We need 24 of these a year. Three of them hold a removable 3 mm plate inside the end ring of a welded steel cage. The plate carries electronics or batteries.

Take the plate's screw axis as the datum, with x pointing outward. The ring is 4 mm round steel rod, running straight across x with its centre line at x = 11.3 mm. The plate's underside lies 1 mm below the ring's centre line. The screw is M4 × 8 and comes from above, through the plate. Batteries below the plate begin 14 mm inward of the screw, so stay clear of them. One of the plates also carries a 140 mm square circuit board underneath, which must pass between the tabs when the plate is put in or taken out. At two of the tabs the board's edge passes 7.9 mm inward of the screw's axis, measured square to that edge, which runs at 30° to the ring.

The plate and its load weigh up to 2 kg. The cage falls on a mat when the robot tumbles; allow ten times the weight. The cage is painted after welding.

Each tab carries 2 × 9.81 × 10 / 3 = 65 N, about 9.5 mm from its weld. It has to weld to a steel ring, so I cut it from S235 plate by laser, then drill and tap it. The thread must be plugged while the cage is painted, or the screw will jam in it.

The tab is 5 mm thick. The M4 × 8 screw leaves 5 mm below the 3 mm plate, so it fills the thread and doesn't stand out underneath. At 12 mm wide, the bending stress is 65 × 9.5 / 50 = 12 MPa, so the width is there for the thread and the weld rather than for strength.

The outer edge is straight and ends at x = 9.5 mm. There its upper edge almost touches the rod, and leaves an open groove below for the weld. Inward the tab ends 6 mm from the screw, 8 mm short of the batteries, with 4 mm of metal beside the thread. The two inner corners are rounded to 4 mm, so that the circuit board passes them with 1.2 mm to spare; it would catch on square ones.

CAD program (FreeCAD, mm):

```python
"""Plate tab."""

import math
import FreeCAD as App
import Part
from FreeCAD import Vector

SMALL_R = 117
TAB_W = 12
TAB_L = 15.5
TAB_T = 5
TAB_SCREW_R = 90
COS30 = math.cos(math.radians(30))
TAB_EDGE = SMALL_R * COS30 - 1.8  # welded to the small ring

tab = Part.makeBox(TAB_L, TAB_W, TAB_T, Vector(TAB_EDGE - TAB_SCREW_R - TAB_L, -TAB_W / 2, 0))
corners = [e for e in tab.Edges if e.BoundBox.ZLength > TAB_T / 2 and e.CenterOfMass.x < 0]
tab = tab.makeFillet(4, corners)
tab = tab.cut(Part.makeCylinder(2, TAB_T + 2, Vector(0, 0, -1)))  # M4

result = tab
Part.show(result)
```
